- Gathers the leads of a small robot beside the hinge of its deck, so that they flex there and stay off the moving edge.
- Datum: the hinge's axis, on the outer left face of the upright that carries it; x forward, y outward, z up.
- Upright: 8.8 mm fore and aft (x -4.5 to 4.3), 6 mm thick inward. An M3 hinge screw comes through it from the left.
- To pass: 20 runs of 1.3 mm wire, going up ahead of the upright. The largest plug to thread through is 10.1 x 2.5 mm.
- The open deck's stop dog comes down to the upright's upper front edge, at x 4.3, z 4.8. Its underside rises forward from there at 48°, and it reaches out to y -3; leave 1 mm there.
- A pupil's tug on the leads, 10 N, must not turn the clip.
- 100 a year.

The clip shares the hinge screw, so it costs no fastener: a 3 mm ear goes under the screw's head. One screw alone would let it swing, so the part ahead of the upright has a flat back, 13 mm high, that lies against the upright's front. A 10 N tug at the ring, 12.1 mm ahead of the axis, then presses with about 15 N on the back's lower end, 8 mm below the axis, if it pulls down, and with at most 38 N on the upper end, 3.2 mm above, if it pulls up.

The ring is closed, with a 12.2 mm bore. The largest plug measures 10.4 mm across its corners and goes through, and the 20 runs of wire fill less than a quarter of the area. Both rims are chamfered by 0.4 mm to spare the insulation. A small bevel at the back's top edge, 1.8 mm each way, leaves 1 mm to the deck's dog; 1 mm each way would leave only 0.5 mm, half of what is asked. The bevel runs only from the inner side to y -2, 1 mm past the dog, so that it stays out of the ring's rim.

It is filament-printed in PLA, upright on its top face. The 1.6 mm ring is printed solid, with a brim to hold it on the bed.

The model, in build123d:

```python
"""Cable clip, drawn in the robot's place: x forward from the wheel axis, y left from the middle, z up from the floor.

The brief's datum lies at x 33.5, y 17.2, z 62.3.
"""

import math
from build123d import *

GAP = 0.2  # between printed faces that push together
M3_CLEAR, LEAD_IN = 3.4, 0.4
FRONT_X = 29
UPRIGHT_Y = 11.2
UPRIGHT_T = 6
HINGE_X, HINGE_Z = 33.5, 62.3
UPRIGHT_L = 2 * (HINGE_X - FRONT_X - GAP)
CLIP, CLIP_R, CLIP_T, CLIP_Z, CLIP_EAR = (45.6, 18.7), 7.7, 1.6, (54.3, 67.3), 3
BEVEL, BEVEL_END = 1.8, 2  # each way, and how far inside the upright's outer face it stops


def moved(at, points):
    return [(at[0] + x, at[1] + y) for x, y in points]


def polar(radius, angle):
    return radius * math.cos(math.radians(angle)), radius * math.sin(math.radians(angle))


def side_plane(y):
    """Sketch plane with x forward and z up at that y; it extrudes toward the right."""
    return Plane.XZ.offset(-y)


def outline(points):
    """A closed polygon as a face that looks along +z, whichever way the points run."""
    area = sum(a[0] * b[1] - b[0] * a[1] for a, b in zip(points, points[1:] + points[:1]))
    return Polygon(*(points if area > 0 else points[::-1]), align=None, mode=Mode.PRIVATE)


low, high = CLIP_Z
ear_in, ear_r = UPRIGHT_Y + UPRIGHT_T, UPRIGHT_L / 2
with BuildPart() as clip:
    with BuildSketch(side_plane(ear_in + CLIP_EAR)):
        with BuildLine():
            root = CLIP[0] - CLIP_R + CLIP_T / 2
            Polyline((HINGE_X - 1, high), (root, high), (root, low), (root - 1, low), moved((HINGE_X, HINGE_Z), [polar(ear_r, 235)])[0])
            ThreePointArc(*moved((HINGE_X, HINGE_Z), [polar(ear_r, 235), polar(ear_r, 170)]), (HINGE_X - 1, high))
        make_face()
        with Locations((HINGE_X, HINGE_Z)):
            Circle(M3_CLEAR / 2, mode=Mode.SUBTRACT)
    extrude(amount=CLIP_EAR, dir=(0, -1, 0))
    with BuildSketch(Plane.XY.offset(low)):
        with Locations(CLIP):
            Circle(CLIP_R)
        back = HINGE_X + ear_r  # its flat back lies on the upright, so that it can't turn
        add(outline([(back, UPRIGHT_Y + 1), (CLIP[0], CLIP[1] - CLIP_R + GAP), (CLIP[0], ear_in + CLIP_EAR), (back, ear_in + CLIP_EAR)]))
        with Locations(CLIP):
            Circle(CLIP_R - CLIP_T, mode=Mode.SUBTRACT)
    extrude(amount=high - low)
    rims = [e for e in clip.edges().filter_by(GeomType.CIRCLE) if abs(e.radius - CLIP_R + CLIP_T) < 0.01]
    chamfer(rims, LEAD_IN)
    with BuildSketch(side_plane(ear_in - BEVEL_END)):  # 1 mm clear of the open deck's dog, and short of the ring's rim
        with Locations((back, high)):
            Rectangle(BEVEL * math.sqrt(2), BEVEL * math.sqrt(2), rotation=45)
    extrude(amount=UPRIGHT_T - BEVEL_END, mode=Mode.SUBTRACT)

result = clip.part
```
